Two of these join a lift's removable forks to its carriage, one on each side of a steel upright 140 mm wide. Each slides down a channel in the carriage: lips and web leave 41 mm from front to back, and the lip covers the zone from 71 to 91 mm off the centreline, where the side wall stands. A 12 mm cross pin, midway between lips and web, carries the weight. The upright reaches from 24 mm above the pin to 297 mm below, and from 35 mm ahead of it to 15 mm behind; the carriage ends 233 mm above the pin. With the pin out, the forks must rest on stops 217 mm below the lower pin position. The load is 4,450 N, 503 mm ahead of the pin, and the forks are also used upside down. 3,000 a year; users fit them by hand on site.

The pin holds the weight, so the lug's job is the moment: 4,450 N × 0.503 m = 2.24 kN·m. Length is what tames it. From 217 mm below the pin, where the stops are, to 170 mm above, there are 357 mm between the tapers, which leaves 3.1 kN at each end of each lug.

The upper end stands free of the upright. There the 3.1 kN bends it with about 0.41 kN·m, and 12 × 40 mm of S355 takes that at some 130 MPa. The 40 mm width leaves 1 mm of play in the channel, and the 12 mm thickness puts 11 mm behind the lip.

Both ends narrow by 5 mm a side over 15 mm, so they find the channel either way up. The lug is laser-cut with its 12.5 mm pin hole, welded to the upright and powder-coated.

The front edge must stay free of weld. The lip's edge passes 1 mm from the upright there, so even a 3 mm fillet would foul it by 2 mm and keep the forks out of the channel. The weld goes along the back edge, where the lug stands 5 mm behind the upright and the bead must stay below that edge, then across the upright's top and, as a 3 mm fillet, under the lug's foot. Each lug's 1.12 kN·m puts at most some 116 N/mm on the 241 mm back seam, about 40 MPa in a 3 mm throat. The program notes these welds and the free front edge for the welder.

CAD program (CadQuery, mm):

```python
"""Fork lug. Its ends carry the load's moment, either way up, and are tapered to find the channel.

Drawn flat, with the pin's axis on Z; +Y is up on the lift and +X is back.

Welds to the upright: along the back edge, 3 mm throat, with the bead below that edge;
across the upright's top; and a 3 mm fillet under the lug's foot.
Keep the front edge free of weld: the carriage's lip passes 1 mm from the upright there.
"""

import cadquery as cq

LEAD_IN = 5
PIN_HOLE = 12.5
LUG_T, LUG_W, LUG_ENDS, LUG_TAPER = 12, 40, (-217, 170), 15  # the lugs lie behind the lips

(low, top), w = LUG_ENDS, LUG_W / 2
half = [(w - LEAD_IN, low), (w, low + LUG_TAPER), (w, top - LUG_TAPER), (w - LEAD_IN, top)]

result = (
    cq.Workplane("XY")
    .polyline(half + [(-y, z) for y, z in reversed(half)])
    .close()
    .moveTo(0, 0)
    .circle(PIN_HOLE / 2)
    .extrude(LUG_T)
)
```
